A robot's drive wheel hangs in an aluminium carrier that slides on two upright 12 mm posts. When the robot is lifted, the carrier drops toward the steel chassis plate, and something must stop it softly at each post.

- At ride height the carrier's flat underside is 17 mm above the plate. It must be free to drop 14 mm.
- Round each post the underside has a 19.8 mm opening with a ball bush in it, sunk 0.5 mm behind the underside, which must not be touched.
- The plate is cut away from 18 mm off the post's axis.
- Load: wheel unit and springs together press with about 72 N, shared by two posts; 48 N of it is the wheel unit's weight.
- Indoors, with traces of grease from the bushes.
- Number: 400 a year.

The gap sets the thickness: 17 − 14 = 3 mm. A plain ring cut from NBR sheet does the job, and NBR stands the grease.

Its outer diameter is 24 mm. The carrier therefore lands on the band between 19.8 and 24 mm, outside the bush's opening, and the ring stays 6 mm inside the edge of the plate. That band measures 144 mm², so 36 N presses it with 0.25 MPa, which soft rubber carries without much squeeze. The rest of the ring lies under the bush. At about 4 MPa, the modulus of common NBR sheet, the band gives by 0.25 / 4 × 3 = 0.2 mm, and the rubber that it pushes inward rises by 0.15 mm at most, so at rest the bush, sunk 0.5 mm, stays 0.5 − 0.2 − 0.15 = 0.15 mm clear.

During a lift it doesn't. The wheel unit's 48 N are 4.9 kg, or 2.45 kg a post, and the band's stiffness is 36 / 0.19 = 190 N/mm. If the robot is lifted at 0.1 m/s, the band must also catch that mass, and gives by a further 0.1 × √(2.45 / 190,000) = 0.00036 m, or 0.36 mm. With the 0.2 mm that is more than 0.5 mm, so the ring touches the bush: as drawn, it misses the brief. It must become 20 mm inside and 30 mm outside. Then none of it lies under the bush, and it still ends 3 mm inside the edge of the plate. The post no longer centres that ring, so it is glued to the plate round a loose sleeve on the post.

The bore is 12.2 mm. It slips over the post, which then keeps the ring centred.

The part in build123d (millimetres):

```python
"""Droop washer."""

from build123d import *

POST_D = 12
DROOP_T = 3


def outline(points, mode=Mode.ADD):
    """A polygon in the open sketch; a third number rounds that corner."""
    with BuildSketch(mode=Mode.PRIVATE) as shape:
        corners = [p[:2] for p in points]
        turn = sum(a[0] * b[1] - a[1] * b[0] for a, b in zip(corners, corners[1:] + corners[:1]))
        Polygon(*corners[::1 if turn > 0 else -1], align=None)
        for x, y, r in (p for p in points if len(p) > 2):
            fillet(shape.vertices().sort_by_distance((x, y, 0))[0], r)
    add(shape.sketch, mode=mode)


def chamfered(rows):
    """A turned outline with its chamfers worked out."""
    out = []
    for before, (d, z, *size), after in zip(rows[-1:] + rows, rows, rows[1:] + rows[:1]):
        for other in (before, after) if size else ():
            way = Vector((other[0] - d) / 2, other[1] - z).normalized() * size[0]
            out.append((d + 2 * way.X, z + way.Y))
        out += [] if size else [(d, z)]
    return out


def turn(rows, mode=Mode.ADD):
    with BuildSketch(Plane.XZ) as half:
        outline([(d / 2, z) for d, z in chamfered(rows)])
    revolve(half.sketch, Axis.Z, mode=mode)


def annulus(outer, inner, low, high):
    return [(outer, low), (outer, high), (inner, high), (inner, low)]


rows = annulus(2 * POST_D, POST_D + 0.2, 0, DROOP_T)

with BuildPart() as piece:
    turn(rows)

result = piece.part
```
